Two thin roller cages lie in raceways along the sides of a sliding gripper finger. This part closes the finger's outer end so that they cannot run out.

From the centre of the finger's end face, taken level with the raceways (0.15 mm below the face's mid-height):
- Cages: 0.4 mm thick, 5.2 high, centred 8.15 mm to either side; a cage with its rollers weighs little more than a gram.
- Fixing points: two M2 threads, 3 mm to either side.
- The part travels with the finger through a channel 17 mm wide, whose floor lies 3 mm below the centre. Each channel wall has a 90 degree vee, its root 10.3 mm from the centre and level with it. Nothing may touch.
- A rubber cover stands 3.4 mm off the end face when the finger is out; screw heads take 1.6 mm.
- Greased, with some coolant mist.
- 3,000 a year.

The cages run in the gaps between the finger's sides and the channel's walls, so a plain rectangle that clears the 17 mm channel would barely catch them. I give the plate pointed ends that reach into the vees. With their tips rounded to 1.2 mm they end 9.35 mm from the centre, past the cages at 8.15, and their slopes keep 0.3 mm from the vee's flanks.

It is 5.2 mm high, which leaves 0.4 mm over the channel's floor. The load is next to nothing, so 0.6 mm of hard stainless 301 is stiff enough. Plate and screw heads together take 2.2 of the 3.4 mm before the cover.

A flat outline with two 2.2 mm holes, 3,000 times a year, suits a small compound die. It pierces and blanks in one stroke, which keeps the holes true to the points. Tumbling takes off the burrs, which could otherwise break off and get into the raceways.

The part in CadQuery (millimetres):

```python
"""Stopper plate."""

import math
import cadquery as cq

slide_w = 15.6
slide_gap = 0.7
race_y = (slide_w + slide_gap) / 2
stopper_t, stopper_h, stopper_r, stopper_clear = 0.6, 5.2, 1.2, 2.2
stopper_pitch = 6
stopper_point = race_y + stopper_r * math.sqrt(2)
stopper_corners = [(stopper_point, 0), (stopper_point - stopper_h / 2, stopper_h / 2), (stopper_h / 2 - stopper_point, stopper_h / 2),
                   (-stopper_point, 0), (stopper_h / 2 - stopper_point, -stopper_h / 2), (stopper_point - stopper_h / 2, -stopper_h / 2)]

plate = (
    cq.Workplane("XY")
    .polyline(stopper_corners)
    .close()
    .extrude(stopper_t)
    .edges("|Z")
    .fillet(stopper_r)
    .faces(">Z")
    .workplane(origin=(0, 0, 0))
    .rarray(stopper_pitch, 1, 2, 1)
    .hole(stopper_clear)
)

result = plate
```
